The front cover of our milling spindle clamps the front bearings through an air ring and feeds five coolant nozzles. Angles run clockwise from the top, facing the nose; distances run forward from the housing's front face.

- Housing: eight M6 threads, every 45° from 0°, on a 120 mm circle. On the same circle, 6 mm ducts bring cutting fluid at 5 bar at 22.5, 67.5, 112.5, 247.5 and 337.5°. A 4 mm duct brings air at 1.5 bar at 157.5°.
- Air ring: 99.95 mm outside, front end at 21 mm. Its 105.6 mm collar, from 6 to 9 mm once clamped, must be pressed 0.02 mm rearward to nip the bearings. It takes air at 15 mm through 12.6 mm² of holes, and lets out air and liquid at 4 mm.
- Nozzles: four press-in, 15 mm across and 9 mm long; at 67.5° one with an 8 mm long G1/8 thread.
- Mounting screws: their head recesses begin at 142.5 mm diameter.

Fluid and chips hit it constantly. Yearly need: 400.

This cover is a clamp and a manifold in one. It is turned from C45, drilled, and nickel-plated against the cutting fluid. The rear face is ground, because it sets how hard the bearings are nipped.

The bore is 100 mm in front and 106 mm behind, and the step between them presses on the ring's collar. Eight M6 screws pull the cover down, with their heads sunk 6.5 mm.

The outside is 138 mm. That leaves 1.5 mm of wall outside the 15 mm nozzle pockets and keeps the mounting screws free. Each duct has an O-ring of 1.5 mm cord in a seat 1.2 mm deep, a squeeze of 20 %.

The air duct runs forward from the rear face and meets a cross hole drilled from the rim, whose outer end takes an M4 plug. Three 5 mm vents, 59 mm² in all, let out the ring's air with little back pressure. They and a 3 mm drain stand 9° off the screws, which leaves at least 3.5 mm of steel between the holes. With the spindle level, liquid leaves by the lowest vent, at 189°; the drain, at 279°, lies above the spindle's axis and only adds to the vents.

CAD program (CadQuery, mm):

```python
"""Front cover.

z = 0 is the cover's front face and z runs rearward, so the housing's front face lies at z = 21.
COVER_Z and HOUSING_Z alone count from the spindle nose. Angles start at the x axis, which points to the top.
"""

import math

import cadquery as cq

EDGE = 0.5
M4 = (4, 0.7)
G18 = (9.73, 0.907)
M6_CLEAR, M6_HEAD_ROOM = 6.6, (11, 6.5)
EIGHT = range(0, 360, 45)
FRONT_OD = 100
HOUSING_Z = 41
DUCT_D = 6
AIR_ANGLE = 157.5
AIR_D = 4
COVER_Z, COVER_D, COVER_CIRCLE = 20, 138, 120
COVER_L = HOUSING_Z - COVER_Z
NOZZLE_D, NOZZLE_ANGLES = 15, (22.5, 112.5, 247.5, 337.5)
NOZZLE_ROOM = 10
POST_THREAD_L = 8
POST_ANGLE = 67.5
FLUID_ANGLES = (*NOZZLE_ANGLES, POST_ANGLE)
DUCT_SEAL_ROOM = (10, 1.2)
DRAIN_D, DRAIN_ANGLE, DRAIN_AT = 3, 279, 17
VENT_D = 5
VENT_ANGLES = (99, 144, 189)
AIR_AT = 6
COVER_DUCT_L = 17
AIR_PLUG_L = 6
AIR_RING_D = FRONT_OD
COLLAR_D = 106
COLLAR_AT = 12
COVER = [
    (COVER_D / 2 - 0.8, 0),
    (COVER_D / 2, 0.8),
    (COVER_D / 2, COVER_L - EDGE),
    (COVER_D / 2 - EDGE, COVER_L),
    (COLLAR_D / 2 + 0.3, COVER_L),
    (COLLAR_D / 2, COVER_L - 0.3),
    (COLLAR_D / 2, COLLAR_AT),
    (AIR_RING_D / 2 + EDGE, COLLAR_AT),
    (AIR_RING_D / 2, COLLAR_AT - EDGE),
    (AIR_RING_D / 2, EDGE),
    (AIR_RING_D / 2 + EDGE, 0),
]
FRONT = cq.Workplane(cq.Plane(origin=(0, 0, 0), xDir=(1, 0, 0), normal=(0, 0, -1)))
REAR = cq.Workplane("XY", origin=(0, 0, COVER_L))


def around(circle, angles, facing):
    """Places on a circle, in the coordinates of the front or the rear plane."""
    side = facing.plane.zDir.z  # y is reversed on the front
    return [
        (circle / 2 * math.cos(math.radians(angle)), side * circle / 2 * math.sin(math.radians(angle)))
        for angle in angles
    ]


def rim(angle, z):
    """Workplane on the rim whose z axis points out of it."""
    x, y = math.cos(math.radians(angle)), math.sin(math.radians(angle))
    return cq.Workplane(cq.Plane(origin=(COVER_D / 2 * x, COVER_D / 2 * y, z), xDir=(0, 0, -1), normal=(x, y, 0)))


def core(thread):
    return round(thread[0] - thread[1], 1)


cover = cq.Workplane("XZ").polyline(COVER).close().revolve(360, (0, 0, 0), (0, 1, 0))

cover = (
    cover.copyWorkplane(FRONT)
    .pushPoints(around(COVER_CIRCLE, EIGHT, FRONT))
    .cboreHole(M6_CLEAR, *M6_HEAD_ROOM, COVER_L)
    .pushPoints(around(COVER_CIRCLE, NOZZLE_ANGLES, FRONT))
    .cboreHole(DUCT_D, NOZZLE_D, NOZZLE_ROOM, COVER_L)
)

post = around(COVER_CIRCLE, [POST_ANGLE], FRONT)
cover = (
    cover.copyWorkplane(FRONT)
    .pushPoints(post)
    .cskHole(G18[0], G18[0] + 2 * EDGE, 90, POST_THREAD_L + 2)
    .pushPoints(post)
    .hole(core(G18), POST_THREAD_L + 2 + 3 * G18[1])
    .pushPoints(post)
    .hole(DUCT_D, COVER_L)
)

# seats of the duct seals
cover = (
    cover.copyWorkplane(REAR)
    .pushPoints(around(COVER_CIRCLE, [*FLUID_ANGLES, AIR_ANGLE], REAR))
    .hole(*DUCT_SEAL_ROOM)
)

# air duct and its plugged cross hole
cover = (
    cover.copyWorkplane(REAR)
    .pushPoints(around(COVER_CIRCLE, [AIR_ANGLE], REAR))
    .hole(AIR_D, COVER_DUCT_L)
)
air = rim(AIR_ANGLE, AIR_AT)
cover = cover.copyWorkplane(air).cskHole(M4[0], M4[0] + 2 * EDGE, 90, AIR_PLUG_L)
cover = cover.copyWorkplane(air).hole(core(M4), COVER_L)

cover = cover.copyWorkplane(rim(DRAIN_ANGLE, DRAIN_AT)).hole(DRAIN_D, COVER_L)
for angle in VENT_ANGLES:
    cover = cover.copyWorkplane(rim(angle, DRAIN_AT)).hole(VENT_D, COVER_L)

result = cover
```
